This part carries a servo motor's torque into the eccentric shaft of a robot joint's cycloidal reducer: up to 12 N·m, reversing, at 3,400 rpm. All lengths are from the end of the motor's shaft, which is 19 mm across, with a 6 mm key from 4 to 27 mm behind its end and an M6 thread in it. Ahead, between 27 and 43 mm, the eccentric shaft has a socket with 20 internal teeth of module 1, which takes the part's own 20 teeth with 0.1 mm of play all round and turns with them. A rubber lip seal for a 35 mm track runs 1 mm behind the shaft's end and keeps the reducer's grease from the motor; a bonded seal 11 mm across, under the head of the screw that holds the part on the shaft, closes the way through its middle. The part is pushed through the lip seal from the motor's side, teeth first. Three joints use it, so 1,200 are made a year.

Teeth and seal track both need a hard skin over a tough core, so the pinion is 16MnCr5, turned, slotted, hobbed and case-hardened. Bore and seal track are then ground.

The hub is 35 mm across and forms the track itself. Its front edge falls 0.9 mm over 2.5 mm, about 20°, so that it opens the lip without cutting it. The teeth, 22 mm over their tips, pass the seal freely.

Between hub and teeth lies a neck 20 mm long and 17 mm thick, just under the 17.5 mm root circle, where the hob runs out. With its 6.6 mm hole it sees about 13 MPa in torsion. At the teeth's pitch radius of 10 mm, 12 N·m makes 1,200 N. If only half of the 20 teeth bear, each takes 120 N, or 120 / (16 × 1 × 0.32) = 23 MPa at its root.

A long M6 screw through the middle draws the pinion against the shaft's end. A relief at the bore's floor is there for the slotting tool to run out of the keyway. The keyway's corners lie 12.66 mm from the axis: a relief 25.2 mm across would fall 0.06 mm short of them, so it is 26 mm across and clears them by 0.34 mm. That leaves 4.5 mm of wall under the seal track.

The part in CadQuery (millimetres):

```python
"""Input pinion. z = 0 is the reducer's seat: the motor's shaft ends at z = -33, and the teeth point toward +z."""

import math
import cadquery as cq

SIDES = (-1, 1)
CLEARANCE = {6: 6.6}
LEAD_IN = 0.5
SEAL_LEAD = (0.9, 2.5)  # 20 degrees, where an O-ring or a lip seal is pushed past an edge: rise and length


def polar(radius, angle):
    return radius * math.cos(math.radians(angle)), radius * math.sin(math.radians(angle))


SERVO_SHAFT = 19
KEY_WIDTH = 6
KEY_HEIGHT = 2.5
INPUT_SEAL = (35, 52, 7)
PINION_MODULE, PINION_TEETH, PINION_NECK = 1, 20, 17
PINION_HEEL, PINION_FLOOR, PINION_SHOULDER, PINION_ROOT, PINION_TIP = -63, -33, -29, -6, 10  # 20 of neck for the hob to run out in
PINION_RELIEF, PINION_RUN_OUT = (26, 3), 3  # the relief clears the keyway's corners, 12.66 from the axis


def broken(profile):
    """A profile whose corners with a third number are chamfered by so much."""
    points = []
    for k, p in enumerate(profile):
        neighbours = (profile[k - 1], profile[(k + 1) % len(profile)]) if len(p) > 2 else ()
        points += [tuple(a + (b - a) * p[2] / math.dist(p[:2], q[:2]) for a, b in zip(p[:2], q)) for q in neighbours] or [p]
    return points


def gear(module, teeth, length):
    """Involute teeth of 20 degrees, the first on +x."""
    pitch = module * teeth / 2
    base, root, tip = pitch * math.cos(math.radians(20)), pitch - 1.25 * module, pitch + module

    def involute(r):
        a = math.acos(min(base / r, 1))
        return math.degrees(math.tan(a) - a)

    def half(r):
        return 90 / teeth + involute(pitch) - involute(r)

    outline = cq.Workplane("XY").moveTo(*polar(root, half(base) - 360 / teeth))
    for middle in (360 * k / teeth for k in range(teeth)):
        (root_0, base_0, pitch_0, tip_0), (root_1, base_1, pitch_1, tip_1) = (
            [polar(root, middle + side * half(base))] + [polar(r, middle + side * half(r)) for r in (base, pitch, tip)]
            for side in SIDES
        )
        outline = (
            outline.lineTo(*root_0)
            .lineTo(*base_0)
            .threePointArc(pitch_0, tip_0)
            .lineTo(*tip_1)
            .threePointArc(pitch_1, base_1)
            .lineTo(*root_1)
        )
    return outline.close().extrude(length)


# Outside, from the heel to the tip, and inside, back again
hub, inside, tip = INPUT_SEAL[0] / 2, SERVO_SHAFT / 2, PINION_MODULE * (PINION_TEETH + 2) / 2
pinion_profile = broken([
    (inside, PINION_HEEL, LEAD_IN),
    (hub, PINION_HEEL, LEAD_IN),
    (hub, PINION_SHOULDER - SEAL_LEAD[1]),
    (hub - SEAL_LEAD[0], PINION_SHOULDER),
    (PINION_NECK / 2, PINION_SHOULDER, 1),
    (PINION_NECK / 2, PINION_ROOT - PINION_RUN_OUT),
    (tip, PINION_ROOT),
    (tip, PINION_TIP, 0.8),
    (CLEARANCE[6] / 2, PINION_TIP),
    (CLEARANCE[6] / 2, PINION_FLOOR),
    (inside, PINION_FLOOR),
])

toothed = PINION_TIP - PINION_ROOT + PINION_RUN_OUT
gaps = (
    cq.Workplane("XY")
    .circle(PINION_TEETH * PINION_MODULE)
    .extrude(toothed)
    .cut(gear(PINION_MODULE, PINION_TEETH, toothed))
    .translate((0, 0, PINION_ROOT - PINION_RUN_OUT))
)

relief_start = PINION_FLOOR - PINION_RELIEF[1]
relief = cq.Workplane("XY", origin=(0, 0, relief_start)).circle(PINION_RELIEF[0] / 2).extrude(PINION_RELIEF[1])
keyway = cq.Workplane("XY", origin=(0, 0, PINION_HEEL)).box(
    SERVO_SHAFT / 2 + KEY_HEIGHT + 0.3, KEY_WIDTH, relief_start - PINION_HEEL, centered=(False, True, False)
)

pinion = (
    cq.Workplane("XZ")
    .polyline(pinion_profile)
    .close()
    .revolve(360, (0, 0, 0), (0, 1, 0))
    .cut(gaps)
    .cut(relief)
    .cut(keyway)
)

result = pinion
```
